Under a robot's elbow is a window through which a fitter sees a small drive belt and hooks it on. It is opened only for service and needs a lid.

Datum: the point under the elbow axis in the arm's middle plane; x to the rear, y across.

- Window: x from −31 to 18, y from −16 to 34 mm
- Flat milled face round it: x from −41 to 60, y from −55 to 55 mm
- M3 threads at x = −35 and 30, y = ±40 mm
- A gasket of the lid's outline, 0.8 mm when pressed, seals it
- Coolant mist, IP54; no load but a careless hand
- 400 a year

A lid on a flat face can be a flat plate. I take 2 mm 5052 aluminium, which does not rust where coolant drips off the lowest face, and cut it by laser. It is tumbled and painted.

The plate measures 76 × 92 mm, from x = −40 to 36 and y = −46 to 46, with 6 mm corners. It stays on the milled face all round, with 1 mm to spare at the front. The screws set this size more than the window does: it leaves 5 to 6 mm from each hole's centre to the edge.

At its narrowest, in front, the plate laps the window by 9 mm, which is enough for a sealing band of 7.4 mm. The four holes are 3.4 mm for M3.

The model, in build123d:

```python
"""Roll belt cover."""

import math
from collections import namedtuple
from build123d import *

LEAD = 0.5  # chamfer at the mouth of a seat
PITCH = {3: 0.5, 4: 0.7, 5: 0.8, 6: 1, 8: 1.25, 10: 1, 14: 1.5, 16: 1.5}  # M10, M14 and M16 are the fine threads of fittings
CLEARANCE = {3: 3.4, 4: 4.5, 5: 5.5, 6: 6.6, 8: 9, 12: 14}
BOX_HALF = 66
BOX_Z = (20, 200)
BOX_BEVEL = 11
FLOOR_PLATE_D = 252
FLOOR_PLATE_T = 4
FLOOR_PCD = 238
REAR_PLATE_T = 4
CONNECTOR_AT = (15, 91)
AIR_INLETS = [(-34, 170), (-34, 138)]
TAG_AT = (0, 268)
TAG_SIZE = (46, 18)
TAG_T = 2
TAG_SCREWS = 29
STOP_AT = [(-21, 102), (21, 102)]
STOP_T = 4
BUFFER_D = 16
Motor = namedtuple("Motor", "name frame length flange pilot pcd m shaft shoulder reach grams")
SERVO = "AC servo motor {} 230 V, {} N m, 6000 rpm at most, with shaft seal, 24 V spring brake and 17 bit multi-turn encoder"
MOTOR_400 = Motor(SERVO.format("400 W", 1.27), 60, 118, 6, 50, 70, 4, 14, 5, 29.5, 1650)
MOTOR_200 = Motor(SERVO.format("200 W", 0.64), 60, 98, 6, 50, 70, 4, 14, 5, 27, 1200)
MOTOR_100 = Motor(SERVO.format("100 W", 0.32), 40, 84, 5, 30, 46, 3, 8, 3.5, 18, 600)
END_WASHER, SMALL_WASHER = (22, 1.5), (12, 1.5)
SLOT, PLATE_T = 1.5, {3: 4, 4: 4, 5: 3}  # tensioning travel each way; motor plates
PLATE_3_SCREWS = [(-37, 0), (37, 0), (0, 37)]  # from the motor's axis
PLATE_3 = [(-24, -24, 6.5), (24, -24, 6.5), (36, 0, 6.5), (24, 25, 6.5), (0, 38, 6.5), (-24, 25, 6.5), (-36, 0, 6.5)]
PLATE_4_SCREWS = [(-22, 37), (22, 37)]  # from the motor's axis
PLATE_4 = [(-24, -24, 6.5), (24, -24, 6.5), (24, 37, 6.5), (-24, 37, 6.5)]
BELT_COVER = (-40, 36, -46, 46)
BELT_COVER_T = 2
BELT_COVER_SCREWS = (32.5, 40, (-2.5, 0))
PLATE_5 = (22, 34)
PLATE_5_SCREWS = [(0, -28), (0, 28)]
CLAMP = (30, 16, 12, 1, 44)  # inside width, height, length, sheet, screw spacing
BOARD = (56, 44, 1.6)
BOARD_AT = (16, 156)
BOARD_SCREWS = (24, 18)
BATTERY_AT = (-40, 84)
BATTERY_SCREWS = 33
CONNECTOR_CUT = (48, 35)
CONNECTOR_SCREWS = (35, 16)
EARTH_AT = {"plate": (-20, 42), "base": (25, 172), "turret": (66.5, 352)}
AIR_PORT = (10, 12, 4, 14)  # thread, across flats, head, length under it
Site = namedtuple("Site", "origin u v way")  # a face to work from: its two directions, and the way out of the metal
X, Y, Z = Vector(1, 0, 0), Vector(0, 1, 0), Vector(0, 0, 1)


def site(way, level=0):
    """A face square to an axis. Places on it are (y, z), (x, z) or (x, y)."""
    u, v, w = {"X": (Y, Z, X), "Y": (X, Z, Y), "Z": (X, Y, Z)}[way[1]]
    return Site(w * level, u, v, w if way[0] == "+" else -w)


def at(s, u=0, v=0, h=0):
    return s.origin + s.u * u + s.v * v + s.way * h


def raised(s, h):
    return s._replace(origin=at(s, h=h))


def spot(s, u=0, v=0, h=0):
    return Plane(at(s, u, v, h), x_dir=s.u, z_dir=s.way).location


def ring(pcd, count, start=0, centre=(0, 0)):
    turns = [math.radians(start + 360 * k / count) for k in range(count)]
    return [(centre[0] + pcd / 2 * math.cos(a), centre[1] + pcd / 2 * math.sin(a)) for a in turns]


def grid(u, v, centre=(0, 0)):
    return [(centre[0] + a * u, centre[1] + b * v) for a, b in ((1, 1), (-1, 1), (-1, -1), (1, -1))]


def rounded(corners):
    """An outline is a list of circles (u, v, radius), anticlockwise, that a taut band runs round; a hollow has a negative radius.
    This gives the one of a polygon whose corners (u, v, radius) are rounded."""
    circles = []
    for a, (u, v, r), b in zip(corners[-1:] + corners, corners, corners[1:] + corners):
        come, go = math.atan2(v - a[1], u - a[0]), math.atan2(b[1] - v, b[0] - u)
        turn = (go - come + math.pi) % math.tau - math.pi
        r = math.copysign(r, turn)
        reach, way = r / math.cos(turn / 2), come + turn / 2 + math.pi / 2
        circles.append((u + reach * math.cos(way), v + reach * math.sin(way), r))
    return circles


def oblong(u0, u1, v0, v1, r=0):
    return [(u0 + r, v0 + r, r), (u1 - r, v0 + r, r), (u1 - r, v1 - r, r), (u0 + r, v1 - r, r)]


def arcs(outline, inset=0):
    """The outline moved in by inset, as (start, middle, end, centre, radius) for each corner; straight lines join them."""
    ways = []
    for a, b in zip(outline, outline[1:] + outline):
        ways.append(math.atan2(b[1] - a[1], b[0] - a[0]) - math.asin((b[2] - a[2]) / math.dist(a[:2], b[:2])))
    out = []
    for (u, v, r), come, go in zip(outline, ways[-1:] + ways, ways):
        turn = (go - come) % math.tau if r > 0 else -((come - go) % math.tau) if r < 0 else (go - come + math.pi) % math.tau - math.pi
        sharp = r == 0 or 0 < r <= inset
        reach = (r - inset) / (math.cos(turn / 2) if sharp else 1)
        turns = [come + turn / 2] * 3 if sharp else [come, come + turn / 2, go]
        out.append((*((u + reach * math.sin(a), v - reach * math.cos(a)) for a in turns), (u, v), 0 if sharp else r - inset))
    return out


def loop(s, outline, h=0, inset=0):
    if len(outline) == 1:
        return Wire.make_circle(outline[0][2] - inset, Plane(spot(s, *outline[0][:2], h)))
    corners, edges = arcs(outline, inset), []
    for (a, m, b, _, r), after in zip(corners, corners[1:] + corners):
        if r:
            edges.append(Edge.make_three_point_arc(at(s, *a, h), at(s, *m, h), at(s, *b, h)))
        edges.append(Edge.make_line(at(s, *b, h), at(s, *after[0], h)))
    return Wire(edges)


def prism(s, outline, low, high, inset=0):
    return Solid.extrude(Face(loop(s, outline, low, inset)), s.way * (high - low))


def turned(profile, s=site("+Z"), centre=(0, 0)):
    """A closed profile of (radius, height) revolved about a place on a face."""
    section = Face(Wire.make_polygon([at(s, centre[0] + r, centre[1], h) for r, h in profile]))
    return Solid.revolve(section, 360, Axis(at(s, *centre), s.way))


def rod(s, centre, d, low, high, top_d=None):
    return turned([(0, low), (d / 2, low), ((top_d or d) / 2, high), (0, high)], s, centre)


Pocket = namedtuple("Pocket", "site outline high")  # a flat floor on the face, with all above it gone inside the outline
Bore = namedtuple("Bore", "site centre d depth lead over", defaults=(0, 0))  # lead: chamfer of a seat; over: cleared above the face
Spigot = namedtuple("Spigot", "site centre d high reach")  # the face, round a boss that is left standing
Holes = namedtuple("Holes", "site places d depth kind over", defaults=("drill", 0))  # drill, ream, tap, or sink (a counterbore)
Track = namedtuple("Track", "site radius width depth start end")  # a groove round the face's origin, anticlockwise between these degrees


def tapped(s, places, m, depth):
    return Holes(s, places, m, depth, "tap")


def cutters(f):
    if isinstance(f, Track):
        first, middle, last = (at(f.site, *ring(2 * f.radius, 1, a)[0], -f.depth) for a in (f.start, (f.start + f.end) / 2, f.end))
        return [Solid.extrude(Face(Edge.make_three_point_arc(first, middle, last).offset_2d(f.width / 2)), f.site.way * f.depth)]
    if isinstance(f, Pocket):
        return [prism(f.site, f.outline, 0, f.high)]
    if isinstance(f, Spigot):
        r = f.d / 2
        return [turned([(r, 0), (f.reach, 0), (f.reach, f.high + 1), (r - LEAD - 1, f.high + 1), (r, f.high - LEAD)], f.site, f.centre)]
    if isinstance(f, Bore):
        r = f.d / 2
        mouth = [(r, -f.lead), (r + f.lead, 0), (0, 0)] if f.lead else [(r, f.over), (0, f.over)]
        return [turned([(0, -f.depth), (r, -f.depth), *mouth], f.site, f.centre)]
    r = f.d / 2
    if f.kind == "tap":  # the thread at its major diameter, and the core hole under it
        core, floor = r - PITCH[f.d] / 2, -f.depth - 2 * PITCH[f.d]
        return [turned([(0, floor), (core, floor), (core, -f.depth), (r, -f.depth), (r, f.over), (0, f.over)], f.site, p) for p in f.places]
    return [rod(f.site, p, f.d, -f.depth, f.over) for p in f.places]


def machine(features):
    """Cuts the features, in their order, from the part that is being built."""
    for f in features:
        add(cutters(f), mode=Mode.SUBTRACT)


def shifted(places, u, v):
    return [(p[0] + u, p[1] + v, *p[2:]) for p in places]


def motor_ring(motor, centre=(0, 0), turn=0):
    return ring(motor.pcd, 4, 45 + turn, centre)


FLOOR_RING = ring(FLOOR_PCD, 6, 30)
REAR_SCREWS = [(side * (BOX_HALF - 6), z) for side in (1, -1) for z in (BOX_Z[0] + 12, sum(BOX_Z) / 2, BOX_Z[1] - 17)]
TAG_HOLES = [(TAG_AT[0] + side * TAG_SCREWS / 2, TAG_AT[1]) for side in (-1, 1)]
CLAMP_X = 58  # on the floor plate
CLAMP_HOLES = [(side * CLAMP[4] / 2, 0) for side in (-1, 1)]
TAG = [(TAG_AT[0] + side * (TAG_SIZE[0] - TAG_SIZE[1]) / 2, TAG_AT[1], TAG_SIZE[1] / 2) for side in (-1, 1)]
STOP_PLATE = [(*p, BUFFER_D / 2 + 1) for p in STOP_AT]
Flat = namedtuple("Flat", "outline t windows cuts", defaults=((),))
TOP = site("+Z")


def holes(places, d):
    return [[(*p, d / 2)] for p in places]


def slots(places, m, along):
    return [[(u + k * SLOT * along[0], v + k * SLOT * along[1], CLEARANCE[m] / 2) for k in (-1, 1)] for u, v in places]


def motor_plate(outline, t, motor, screws, along):
    return Flat(outline, t, [*holes([(0, 0)], motor.pilot + 0.3), *slots(screws, 4, along)], [tapped(raised(TOP, t), motor_ring(motor), motor.m, t + 1.5)])


REAR_OUTLINE = rounded([(y, z, 5) for y, z in ((-BOX_HALF, BOX_Z[0] + 1), (BOX_HALF, BOX_Z[0] + 1), (BOX_HALF, BOX_Z[1] - BOX_BEVEL), (BOX_HALF - BOX_BEVEL, BOX_Z[1]),
                                                (BOX_BEVEL - BOX_HALF, BOX_Z[1]), (-BOX_HALF, BOX_Z[1] - BOX_BEVEL))])
CONNECTOR_HOLES, BOARD_HOLES = grid(*CONNECTOR_SCREWS, CONNECTOR_AT), grid(*BOARD_SCREWS, BOARD_AT)
BATTERY_HOLES = [(BATTERY_AT[0], BATTERY_AT[1] + side * BATTERY_SCREWS) for side in (-1, 1)]
FLAT = {
    "floor": Flat([(0, 0, FLOOR_PLATE_D / 2)], FLOOR_PLATE_T, holes(FLOOR_RING, CLEARANCE[4]), [tapped(raised(TOP, FLOOR_PLATE_T), [(CLAMP_X, u) for u, _ in CLAMP_HOLES], 4, FLOOR_PLATE_T + 1.5)]),
    "rear": Flat(REAR_OUTLINE, REAR_PLATE_T, [*holes(REAR_SCREWS, CLEARANCE[4]), shifted(oblong(-CONNECTOR_CUT[0] / 2, CONNECTOR_CUT[0] / 2, -CONNECTOR_CUT[1] / 2, CONNECTOR_CUT[1] / 2, 4), *CONNECTOR_AT)],
                 [tapped(raised(TOP, REAR_PLATE_T), places, m, REAR_PLATE_T + 2 * PITCH[m]) for places, m in ((BOARD_HOLES + BATTERY_HOLES, 3), ([*CONNECTOR_HOLES, EARTH_AT["plate"]], 4), (AIR_INLETS, AIR_PORT[0]))]),
    "tag": Flat(TAG, TAG_T, holes(TAG_HOLES, CLEARANCE[4])),
    "stop": Flat(STOP_PLATE, STOP_T, holes(STOP_AT, CLEARANCE[8])),
    "belt cover": Flat(oblong(*BELT_COVER, 6), BELT_COVER_T, holes(grid(*BELT_COVER_SCREWS), CLEARANCE[3])),
    "washer": Flat([(0, 0, END_WASHER[0] / 2)], END_WASHER[1], holes([(0, 0)], CLEARANCE[5])),
    "small washer": Flat([(0, 0, SMALL_WASHER[0] / 2)], SMALL_WASHER[1], holes([(0, 0)], CLEARANCE[3])),
    "plate 3": motor_plate(PLATE_3, PLATE_T[3], MOTOR_400, PLATE_3_SCREWS, (0, 1)),
    "plate 4": motor_plate(PLATE_4, PLATE_T[4], MOTOR_200, PLATE_4_SCREWS, (0, 1)),
    "plate 5": motor_plate(oblong(-PLATE_5[0], PLATE_5[0], -PLATE_5[1], PLATE_5[1], 5), PLATE_T[5], MOTOR_100, PLATE_5_SCREWS, (1, 0)),
    "board": Flat(oblong(-BOARD[0] / 2, BOARD[0] / 2, -BOARD[1] / 2, BOARD[1] / 2), BOARD[2], holes(grid(*BOARD_SCREWS), 3.2)),
}
name = "belt cover"

f = FLAT[name]
with BuildPart() as piece:
    with BuildSketch():
        add(Face(loop(TOP, f.outline)))
        add([Face(loop(TOP, window)) for window in f.windows], mode=Mode.SUBTRACT)
    extrude(amount=f.t)
    machine(f.cuts)

result = piece.part
```
